The last reducer of a robot's wrist needs a cover that also passes on the clamping force of its screws. One a robot, 60 a year.

Datum: the reducer's seat on the wrist head, outward along its axis, in mm.
- Reducer: flange 66 across and 4 thick, six M3 screws on a 59 circle into the head, two of them square to the tilt axis; body 50 across; its output ends at 29.
- A tool flange turns on the output, 44 across at its skirt and 40 at its face, which lies at 44. Tools must bolt on freely.
- A zero mark for the joint: a 4 mm pin on the side, at 24 and 70° round from the tilt axis.
- The head tilts ±120° about an axis 36 behind the seat, inside a fork 74 wide whose floor lies 65 behind that axis and rises 49 above and below it.

The tilt drive loads the six screws with up to 23 N m.

It is round with a round hole, so it is turned from 6061-T6 tube, then drilled, tumbled and painted. The whole inside, the counterbores and the pin's hole are masked: paint between clamped faces creeps and would slacken such short screws, and a coat of 0.1 mm would fill the gap round the reducer's body and keep the pin out of its hole.

The ring ends 38 mm from the seat. That hides the reducer and the tool flange's skirt, yet ends 6 mm behind the tool's face. Inside, 50.2 mm clears the body, and a recess of 66.4 mm takes the reducer's flange, so the cap bears on that flange and clamps it. The screws sit in deep 6 mm counterbores with 6 mm of metal under their heads, so M3 x 16 is long enough. At 23 N m the two farthest from the tilt axis see 4·23/(6·0.059) = 260 N each, and the other four half of that.

The fork shapes the outside. At 70 mm across, the cap has 2 mm on each side. Tilted by 120°, a square end would swing back 74·cos 60° + 35·sin 60° = 67 mm and hit the fork's floor. So the outside tapers to 67 mm and ends in a bevel, and its corner comes back only 64 mm.

CAD program (CadQuery, mm):

```python
"""Wrist cap."""

import cadquery as cq

CLEAR = {3: 3.4, 4: 4.5, 5: 5.5, 6: 6.6, 8: 9, 10: 11}
SEAM = 0.5  # between a cover and its casting
WRIST_OD = 66
WRIST_FLANGE = 4
WRIST_PCD = 59
WRIST_BODY = 50
CAP_D, CAP_TIP_D, CAP_STRAIGHT, CAP_L, CAP_GRIP = 70, 67, 16, 38, 6
CAP_MARK = (-70, 24, 4, 5)  # hole for the joint's zero pin: angle from the tilt axis, height, diameter, depth


def turned(*profile):
    """Revolved about z through corners (diameter, z)."""
    points = [(d / 2, z) for d, z in profile]
    return cq.Workplane("XZ").polyline(points).close().revolve(360, (0, 0, 0), (0, 1, 0))


mark_angle, mark_height, mark_d, mark_depth = CAP_MARK
mark = (
    cq.Workplane("YZ", origin=(CAP_D / 2, 0, mark_height))
    .circle(mark_d / 2)
    .extrude(-mark_depth)
    .rotate((0, 0, 0), (0, 0, 1), mark_angle)
)

cap = (
    turned(
        (WRIST_OD + 0.4, SEAM),
        (CAP_D, SEAM),
        (CAP_D, CAP_STRAIGHT),
        (CAP_TIP_D, CAP_L - 4),
        (CAP_TIP_D - 8, CAP_L),
        (WRIST_BODY + 0.2, CAP_L),
        (WRIST_BODY + 0.2, WRIST_FLANGE),
        (WRIST_OD + 0.4, WRIST_FLANGE),
    )
    .copyWorkplane(cq.Workplane("XY", origin=(0, 0, CAP_L)))
    .polarArray(WRIST_PCD / 2, 30, 360, 6)
    .cboreHole(CLEAR[3], 6, CAP_L - WRIST_FLANGE - CAP_GRIP, depth=CAP_L - WRIST_FLANGE)
    .cut(mark)
)

result = cap
```
